The nozzle is the tube that a cleaning pen pushes into a fibre adapter. Distances run rearward from its front end.

- Adapter: mouth 9.0 x 7.4 mm; the front end seats inside. A push-on guide with a 5.3 mm socket, 9.1 mm deep, also fits over this end.
- Inside, front: a 2.4 mm tip slides and turns. Its 4.4 mm collar starts at 18.5 mm.
- Inside, behind: a spring and a turning rod, both 4.4 mm in diameter.
- Outside: passes through a 7.5 mm hole in the pen's shell, 36.5 mm back, and slides 35 mm further out.
- Rear: held in a carrier's T-slot, 9.4 mm wide, 11 deep and 1.2 thick, from 79.3 to 80.5 mm. The slot widens by 0.5 degrees per side toward its open end. Both corners of its closed end are filled, 1.5 mm at 45 degrees. Lips ahead of it leave a 7.5 mm gap.
- Loads: 20 N along the axis; 5 N sideways at the front.
- Needed: 300,000 a year.

Side load settles the rear of this tube. It is 7.2 mm outside, which still enters a 7.4 mm mouth. At 76 mm from the front the bore has grown to 5.3 mm, so the section modulus is 26 mm³. There 5 N gives 380 Nmm and 15 MPa, against about 65 MPa for acetal. From that point the tube flares toward a flange 9.5 mm wide, pressed 0.1 mm into its slot. Two flats, 7.4 mm apart, pass between the lips.

The front 14.5 mm is 5.1 mm in diameter, to fit the guide's socket. Its bore is 2.6 mm at the throat and guides the tip closely. A funnel joins it to the 4.7 mm bore behind, and leads the tip in at assembly.

It is injection moulded on two core pins that meet at the throat. Both bores open by 0.3 degrees per side away from it, so each pin draws out.

The model, in CadQuery:

```python
"""Nozzle. Its axis is X: the front end is at x = -36.5, and x = 0 is the front of the pen's shell. The flange enters its slot toward +Y."""

from math import radians, tan
import cadquery as cq

PLAY = 0.2
DRAFT = 0.5
LEAD_IN = 0.3
EXTENSION = 35
OVERRUN = 0.5  # the nozzle can slide this much past its extension
BORE_END = 7.5
BORE_DRAFT = 0.3  # on long, draw-polished cores, to keep the walls even
UNIT_W = 13.4
FLOOR = 1
WALL = 1.2
FRONT_T = 2.2
FLOOR_Y = UNIT_W / 2 - FLOOR
PLATE_Y = WALL - UNIT_W / 2  # inner face of the plate that covers the slot's open end
ROOM_H = FLOOR_Y - PLATE_Y - PLAY
FRONT_X = BORE_END + OVERRUN + EXTENSION
DRUM_X = FRONT_X + FRONT_T
FLANGE_W, FLANGE_T, FLANGE_CORNER, FLANGE_TIGHT = 9.4, 1.2, 1.5, 0.1  # a T-slot carries the nozzle
THRUST_X = DRUM_X - WALL
FLANGE_X = THRUST_X - FLANGE_T
NOZZLE_X, NOZZLE_END_D = -36.5, 5.1  # enters the 9.0 x 7.4 mouth of an SC adapter and seats 7 before the ferrule, IEC 61754-4
NOZZLE_D, STEP_X, STEP_R, NOZZLE_EDGE = 7.2, (-22, -19), 2, 0.4
NOZZLE_BORE, TIP_BORE, FUNNEL_X = 4.7, 2.6, (-22, -18.5)
FLARE_X, FLARE_D, FLARE_FLATS = 39.5, 10.4, 7.4  # leads the tube's bending into the flange


def at_x(x):
    """Workplane across the pen: (y, z), extruding rearward."""
    return cq.Workplane("YZ", origin=(x, 0, 0))


def at_y(y):
    """Workplane along the pen: (x, z), extruding toward -Y."""
    return cq.Workplane("XZ", origin=(0, y, 0))


def slope(angle):
    return tan(radians(angle))


def span(u0, u1, v0, v1):
    """Corners of a rectangle between limits."""
    return [(u0, v0), (u1, v0), (u1, v1), (u0, v1)]


def make_flange(width, corner):
    """The nozzle's flange: a slight wedge that widens toward the slot's open end. Its chamfers clear the filled corners of the slot's closed end."""
    growth = 2 * ROOM_H * slope(DRAFT)
    return (
        at_y(FLOOR_Y)
        .center((FLANGE_X + THRUST_X) / 2, 0)
        .rect(FLANGE_T, width)
        .workplane(offset=ROOM_H)
        .rect(FLANGE_T + growth, width + growth)
        .loft(ruled=True)
        .edges("|X and >Y")
        .chamfer(corner)
    )


drafted = lambda d, x, start: (x, d / 2 + abs(x - start) * slope(BORE_DRAFT))
flange = make_flange(FLANGE_W + FLANGE_TIGHT, FLANGE_CORNER + PLAY)
section = (
    cq.Sketch()
    .polygon([
        (NOZZLE_X, 0), (FLANGE_X, 0), (FLANGE_X, FLARE_D / 2), (FLARE_X, NOZZLE_D / 2),
        (STEP_X[1], NOZZLE_D / 2), (STEP_X[0], NOZZLE_END_D / 2), (NOZZLE_X, NOZZLE_END_D / 2), (NOZZLE_X, 0),
    ])
    .vertices("<X and (not <Y)")
    .fillet(NOZZLE_EDGE)
    .reset()
    .vertices(cq.selectors.BoxSelector((STEP_X[0] - 1, 0, -1), (STEP_X[1] + 1, NOZZLE_D, 1)))
    .fillet(STEP_R)
    .reset()
)
# two flats on the flare pass between the carrier's lips; the flange has a lead-in
flats = (
    at_x(FLARE_X)
    .polyline(span(-FLARE_D, FLARE_D, FLARE_FLATS / 2, FLARE_D))
    .close()
    .extrude(FLANGE_X - FLARE_X)
    .mirror("XY", union=True)
)
bore = (
    cq.Workplane("XY")
    .polyline([
        (NOZZLE_X, 0), (DRUM_X, 0), drafted(NOZZLE_BORE, DRUM_X, FUNNEL_X[1]), (FUNNEL_X[1], NOZZLE_BORE / 2),
        (FUNNEL_X[0], TIP_BORE / 2), drafted(TIP_BORE, NOZZLE_X, FUNNEL_X[0]),
    ])
    .close()
    .revolve(360, (0, 0, 0), (1, 0, 0))
)
nozzle = (
    cq.Workplane("XY")
    .placeSketch(section)
    .revolve(360, (0, 0, 0), (1, 0, 0))
    .cut(flats)
    .union(flange)
    .edges("|Z and >Y")
    .chamfer(LEAD_IN)
    .cut(bore)
)

result = nozzle
```
